- Keeps two vehicle batteries in place on a 12 mm S355 floor plate while the machine bumps over debris.
- Each battery is 175 x 278 mm at its foot, 190 high, and weighs 18 kg. They stand end to end, centred 155 mm either side of the machine's middle, which is the datum.
- Each is held down by a strap on two upright M8 rods, 105 mm ahead of and behind its centre. The rods need a thread at floor level.
- Shocks: 5 g in any level direction, about 900 N a battery.
- The flat floor runs from 150 mm behind the centre to 136 mm ahead, and 340 mm to each side. It is two plates, butt-welded right across, 10 mm ahead of the centre.
- Acid spills and damp.
- 20 a year.

The batteries can stand on the floor itself. They only need an edge round the foot and a thread for the rods, so a flat frame does both. I cut it by laser from 12 mm S235, as thick as the floor, and weld it down. The floor's seam runs under the frame and both batteries, so its bead is ground flush first.

It is 240 x 628 mm, with two windows of 178 x 281 mm. That leaves 1.5 mm a side. A close fit of 0.3 mm a side is too tight: between 20 and 60 °C a polypropylene case grows about 1.3 mm over its 278 mm, and jams. Under their straps the batteries still can't work loose. The 12 mm edge meets the 900 N low on the case, over its full side but for a 10 mm drain gap at the rear.

Four M8 threads go through the frame beside the windows, in strips 31 mm wide. At 12 mm thick they hold one and a half diameters of thread, so no nuts are needed underneath.

Spilt acid needs a way out. Welded down, a window with an unbroken edge is a closed well 12 mm deep, where acid and water stand against the steel and get under its paint. So each window has a gap 10 mm wide, cut right through the rear strip 100 mm outboard of the rod, and the weld must leave it open.

The model, in CadQuery:

```python
"""Battery tray."""

import cadquery as cq

SIDES = (-1, 1)
FLOOR_T = 12
BATTERY_X, BATTERY_Y, BATTERY = 1140, 155, (175, 278, 190)
BATTERY_RODS_X = (BATTERY_X - 105, BATTERY_X + 105)

BATTERY_RODS = [(x, side * BATTERY_Y) for side in SIDES for x in BATTERY_RODS_X]

pockets = (
    cq.Workplane("XY")
    .pushPoints([(0, -BATTERY_Y), (0, BATTERY_Y)])
    .rect(BATTERY[0] + 3, BATTERY[1] + 3)  # the cases grow when warm
    .extrude(FLOOR_T)
    .edges("|Z")
    .fillet(6)
)

tray = (
    cq.Workplane("XY")
    .rect(BATTERY_RODS_X[1] - BATTERY_RODS_X[0] + 30, 2 * BATTERY_Y + BATTERY[1] + 40)
    .extrude(FLOOR_T)
    .edges("|Z")
    .fillet(10)
    .cut(pockets)
    .pushPoints([(BATTERY_RODS_X[0] - BATTERY_X, side * (BATTERY_Y + 100)) for side in SIDES])
    .rect(40, 10)  # drains acid and water through the rear strip; not welded shut
    .cutBlind(FLOOR_T)
    .pushPoints([(x - BATTERY_X, y) for x, y in BATTERY_RODS])
    .circle(8 / 2)
    .cutBlind(FLOOR_T)
)

result = tray
```
